Background: a camera rig is lifted off its castors by four M16 levelling feet, one near each corner. This part holds a foot's spindle to the dolly's side rail.

Requirements, with heights from the floor:
- The rail's outer face is upright, from 92 to 122 mm. The part is welded to it.
- On one side of the dolly the spindle stands 31 mm out from the rail, on the other side 14 mm. One part for both is wanted.
- The deck's underside is at 122 mm, and its folded edge hangs 46 mm out from the rail.
- The spindle's top is at 102 mm in use and at 120 mm when run up for travel. A 15 mm high lock nut tightens against the part from below.
- Load: 1.5 kN upward on a foot.
- 400 a year.

One block can serve both spindle positions if its thread is off centre. It is 45 mm long, with the M16 thread 14 mm from one end and 31 mm from the other. Either end can be the welded one, and both ways it stays 1 mm inside the deck's edge.

I saw it from 40 mm square S235 bar, which welds to the rail without preparation, and tap it right through. It sits from 78 to 118 mm above the floor. That overlaps the rail by 26 mm and gives the lock nut a flat face below. In use 24 mm of spindle is in the thread, one and a half diameters.

At the longer reach 1.5 kN gives 47 N m at the rail. In the bar that is 47,000 / (40³ / 6) = 4.4 MPa, so the weld decides and not the block. The thinnest wall beside the thread is 6 mm, at the short end.

CAD program (FreeCAD, mm):

```python
"""Foot block. Of 40 mm square bar; origin on the floor, under its thread."""

import FreeCAD as App
import Part
from FreeCAD import Vector

FOOT_BLOCK, FOOT_BLOCK_Z = (-14, 31), (78, 118)  # its ends from the thread, and its underside and top
LEVELLER = (40, 16, 102)
TUBE = 40
BEARER_R = 2

block = Part.makeBox(
    FOOT_BLOCK[1] - FOOT_BLOCK[0], TUBE, FOOT_BLOCK_Z[1] - FOOT_BLOCK_Z[0],
    Vector(FOOT_BLOCK[0], -TUBE / 2, FOOT_BLOCK_Z[0]),
)
along_x = [e for e in block.Edges if e.BoundBox.XLength > 1]
block = block.makeFillet(BEARER_R, along_x)

levelling_foot = Part.makeCylinder(
    LEVELLER[1] / 2, FOOT_BLOCK_Z[1] - FOOT_BLOCK_Z[0] + 2, Vector(0, 0, FOOT_BLOCK_Z[0] - 1)
)

result = block.cut(levelling_foot)
Part.show(result)
```
